- Job: at each end of a robot's battery channel, on both sides, hold one corner of a removable end plate and one side of a plastic end cover.
- The channel's wall is 3 mm mild steel, painted after welding. Datum: the vertical edge where the wall's outer face meets its end, midway between the two screws below. The wall's top edge is 4 mm above the datum.
- Both screws are M3, parallel to the channel, 17 mm out from the wall: the plate's 11 mm below the datum, the cover's standoff 11 mm above. Both seat flush with the channel's end.
- Only the outer end is open to a screwdriver; no nut can be held behind.
- Load: the plate holds a 10 kg battery at up to 6 m/s², so 30 N outward on each piece. The cover passes on knocks.
- 2,000 a year.

One screw sits above the top of the wall and one below it, and both need a face level with the channel's end. A bent angle does this: one leg lies on the wall, the other stands out square to it.

I cut it from 3 mm S235, which welds to the wall and is painted with it. Three millimetres also give an M3 thread six turns, so no nut is needed behind.

Each leg is 28 mm. The screws at 17 mm then have 11 mm of metal outside them, and clear the bend, whose inside radius is 3. The ear is 40 mm high, 9 beyond each screw. Of that height the lower 24 mm overlap the wall for welding, and the rest carries the cover's screw above it. The shape is symmetrical about its middle, so the same piece turned over serves the opposite side.

The part in CadQuery (millimetres):

```python
"""End ear. Carries an end plate and an end cover."""

import cadquery as cq

COVER_SCREW_Z = 207
PLATE = 3
TUNNEL_Y = 93
EAR_Y = 110
EAR_SCREW_Z = 185
BOTH = (1, -1)

half = (COVER_SCREW_Z - EAR_SCREW_Z) / 2
ear = (
    cq.Workplane("XY")
    .polyline([(-28, 0), (0, 0), (0, 28), (-PLATE, 28), (-PLATE, PLATE), (-28, PLATE)])
    .close()
    .extrude(half + 9, both=True)
    .edges("|Z")
    .edges(cq.selectors.NearestToPointSelector((-PLATE, PLATE, 0)))
    .fillet(PLATE)
    .edges("|Z")
    .edges(cq.selectors.NearestToPointSelector((0, 0, 0)))
    .fillet(2 * PLATE)
    .copyWorkplane(cq.Workplane("YZ"))
    .pushPoints([(EAR_Y - TUNNEL_Y, s * half) for s in BOTH])
    .circle(3 / 2)
    .cutBlind(-PLATE)
)

result = ear
```
